Job: join boom, fin and stabiliser at the tail's port corner, and be the tail's foot on landing. The datum is the boom's axis at the fin's leading edge; x to port, y aft, z up, in mm.

- Boom: 25 across, comes from the front and ends at y 36. It has an M3 thread at y 20, facing inboard, and a slot in its end for a key, 5.4 x 4.4, centred 7.75 outboard of the axis.
- Its connector: body 10 x 5.2, clips into a 1.5 wall, floats 0.25.
- Fin: foam, 11 thick, starts at z 40 with its leading edge at y 10.6. A carbon strip, 6 x 1, lies in its outer face at y 45.5 and runs down to z 20.
- Stabiliser: butts on at x -5.5, z 27, with 2.9 screws from outboard at y 34.5 and 57.
- The rudder's lead comes down from the fin at y 48.5. No lead comes from the stabiliser on this side. The starboard fitting, this one's mirror image without the light, also takes the elevator's lead from the stabiliser, at y 46.5, z 27.
- A 3 mm tail light faces aft.
- The foot must reach at least 23 below the axis.

Stabiliser load here: 3 N. 40 a year.

Three members meet at right angles with wiring inside, so I print one piece in PA12. It is a round boom socket, crossed by an upright blade that is the fin's root above and a keel below.

The boom enters by 44 mm. Its bore is 25.5 mm, with the play on the outboard side, so the inboard screw draws the tube against the wall. The floor holds the floating connector and a key that turns the boom the right way first. Behind it the body is hollow, with room for a loop of leads, and tapers to the light, which goes in from behind.

The keel reaches 26 mm down, and its rear corner has a 20 mm radius so that it slides and doesn't dig in.

The fin stands on a 4 mm peg, 14 mm long, and its carbon strip runs on into a 1 mm deep groove here, so bending doesn't rest on the foam's glue line alone. The stabiliser's screw heads are sunk 2.7 mm into the outer face.

The part in FreeCAD (millimetres):

```python
"""Port tail fitting."""

import FreeCAD as App
import Part
from FreeCAD import Vector

X, Y, Z = Vector(1, 0, 0), Vector(0, 1, 0), Vector(0, 0, 1)
PRINT_PLAY = 0.4
EDGE_T = 1.5  # trailing edges
BOOM_D = 25
BOOM_PLAY = 0.5
BOOM_FREE = 410
BOOM_ENDS = (-BOOM_FREE - 80, 36)
BOOM_SCREW_IN = 16
BOOM_BOSS = 15.5
DOCK_SIZE = (10, 5.2, 6)
DOCK_WALL = 1.5
DOCK_FLOAT = 0.25
DOCK_KEY, DOCK_KEY_Y = (5, 3.5, 10), -8  # it stops the boom short of the contacts until the slot in the boom's end is turned onto it
BOOM_SCREWS = (BOOM_ENDS[0] + BOOM_SCREW_IN, BOOM_ENDS[1] - BOOM_SCREW_IN)
TAIL_CHORD, TAIL_HINGE, TAIL_FLAT_END, TAIL_NOSE, TAIL_HINGE_T = 100, 72, 56, 16, 9
FIN_T = 11
FIN_H = 143
FIN_SWEEP = 38
FIN_FOOT = 40
KEEL = 26
KEEL_R = 20
STAB_Z = 27
STAB_SCREWS = (34.5, 57)
STAB_LEAD_Y = 46.5
STRIP_Y, STRIP_W, STRIP_T, STRIP_Z = 45.5, 6, 1, (20, 126)
TAIL_LIGHT_Y = 94
FIN_PEG = (24, 4, 14)
HINGE_GAP = 0.5


def rod(at, way, d, length):
    return Part.makeCylinder(d / 2, length, at, way)


def bore(at, way, d, depth, lead=0):
    """A hole, with a lead-in chamfer if asked."""
    hole = rod(at, way, d, depth)
    if lead:
        hole = hole.fuse(Part.makeCone(d / 2 + lead, d / 2, lead, at, way))
    return hole


def peg(at, way, d, length):
    """A locating peg with a chamfered tip."""
    tip = Part.makeCone(d / 2, d / 2 - 0.4, 0.5, at + way * (length - 0.5), way)
    return rod(at - way * 0.5, way, d, length).fuse(tip)


def block(xs, ys, zs):
    return Part.makeBox(xs[1] - xs[0], ys[1] - ys[0], zs[1] - zs[0], Vector(xs[0], ys[0], zs[0]))


def curve(points):
    bezier = Part.BezierCurve()
    bezier.setPoles(points)
    return bezier.toShape()


def turned(edges):
    """A profile in the XY plane, revolved about y."""
    return Part.Face(Part.Wire(edges)).revolve(Vector(0, 0, 0), Y, 360)


def boom_seat(mouth, end, screw, side):
    """A boom's bore along y, with all its play away from the screw, and the screw's boss on that side."""
    boss = rod(Vector(0, screw, 0), side, 9, BOOM_BOSS)
    holes = [
        bore(Vector(0, mouth - 0.6, 0) - side * (BOOM_PLAY / 2), Y, BOOM_D + BOOM_PLAY, end - mouth + 0.6, lead=1),
        bore(Vector(0, screw, 0), side, 3 + PRINT_PLAY, BOOM_BOSS),
    ]
    return boss, holes


def dock(floor):
    """In the floor of a boom's bore: the cut-out for its receptacle, and the key."""
    width, depth, height = DOCK_KEY
    z, x = (size / 2 + DOCK_FLOAT for size in DOCK_SIZE[:2])
    cutout = block((-x, x), (floor - 2 * DOCK_WALL, floor + 2 * DOCK_WALL), (-z, z))
    key = block((-DOCK_KEY_Y - depth / 2, -DOCK_KEY_Y + depth / 2), (floor - height, floor), (-width / 2, width / 2))
    key = key.makeChamfer(1.2, [e for e in key.Edges if e.CenterOfMass.y < floor - height + 0.01])
    return cutout, key


def fin_edge(z):
    return FIN_SWEEP * z / FIN_H


def slab(z, edge, thickness):
    """A tail section over the whole chord."""
    h, end = thickness / 2, TAIL_HINGE - HINGE_GAP
    nose = [(0, edge), (0.55 * h, edge), (h, edge + 7), (h, edge + TAIL_NOSE)]
    flank = [(h, edge + TAIL_NOSE), (h, TAIL_FLAT_END), (h * min(TAIL_HINGE_T / thickness, 0.85), end), (EDGE_T / 2, TAIL_CHORD)]
    port_nose, port_flank = ([Vector(-x, y, z) for x, y in points] for points in (nose, flank))
    other_nose, other_flank = ([Vector(x, y, z) for x, y in reversed(points)] for points in (nose, flank))
    return Part.Wire([curve(port_nose), *Part.makePolygon(port_flank + other_flank).Edges, curve(other_nose)])


light = True

fin = Part.makeLoft([slab(z, edge, t) for z, edge, t in ((-KEEL - 1, 2, 5), (0, 0, FIN_T), (FIN_FOOT, fin_edge(FIN_FOOT), FIN_T))], True, True)
corners = [(-5, 50), (-5, -KEEL), (45, -KEEL), (TAIL_CHORD + 0.5, 4 - KEEL), (TAIL_CHORD + 0.5, 50), (-5, 50)]
keel = Part.Face(Part.makePolygon([Vector(-10, y, z) for y, z in corners])).extrude(X * 20)
keel = keel.makeFillet(KEEL_R, [e for e in keel.Edges if e.CenterOfMass.y > 90 and e.CenterOfMass.z < 0])
fin = fin.common(keel)

profile = [(3, TAIL_CHORD - 1), (0, TAIL_CHORD - 1), (0, -8), (14.2, -8), (14.6, -6), (14.6, 34)]
pod = turned([
    *Part.makePolygon([Vector(x, y, 0) for x, y in profile]).Edges,
    curve([Vector(14.6, 34, 0), Vector(14.6, 60, 0), Vector(8, 82, 0), Vector(3, TAIL_CHORD - 1, 0)]),
])
boss, cuts = boom_seat(-8, BOOM_ENDS[1], BOOM_SCREWS[1], -X)
cutout, key = dock(BOOM_ENDS[1])
cuts.append(cutout)

# room for the leads
room = [(0, BOOM_ENDS[1] + DOCK_WALL), (11.3, BOOM_ENDS[1] + DOCK_WALL), (11.3, 55), (2.5, 90), (0, 90), (0, BOOM_ENDS[1] + DOCK_WALL)]
cuts.append(turned(Part.makePolygon([Vector(x, y, 0) for x, y in room]).Edges))
cuts.append(block((-3.5, 3.2), (STAB_LEAD_Y - 5.5, STAB_LEAD_Y + 5.5), (0, FIN_FOOT)))
cuts.append(bore(Vector(0, STAB_LEAD_Y, STAB_Z), -X, 6, 10))
for y in STAB_SCREWS:
    cuts.append(bore(Vector(-FIN_T, y, STAB_Z), X, 2.9 + PRINT_PLAY, 2 * FIN_T))
    cuts.append(bore(Vector(FIN_T / 2 - 2.7, y, STAB_Z), X, 6, 5))
cuts.append(block((FIN_T / 2 - STRIP_T, FIN_T), (STRIP_Y - (STRIP_W + PRINT_PLAY) / 2, STRIP_Y + (STRIP_W + PRINT_PLAY) / 2), (STRIP_Z[0] - PRINT_PLAY, FIN_FOOT)))
fin_peg = peg(Vector(0, FIN_PEG[0], FIN_FOOT), Z, *FIN_PEG[1:])
if light:  # it goes in from behind, on a lead that is drawn out through its seat
    cuts.append(bore(Vector(0, TAIL_LIGHT_Y, 0), Y, 3.8 + PRINT_PLAY, 10))
    cuts.append(bore(Vector(0, 85, 0), Y, 3 + PRINT_PLAY, 20))

part = fin.fuse(pod).fuse(boss).removeSplitter()
for tool in cuts:
    part = part.cut(tool)

result = part.fuse(key).fuse(fin_peg).removeSplitter()
Part.show(result)
```
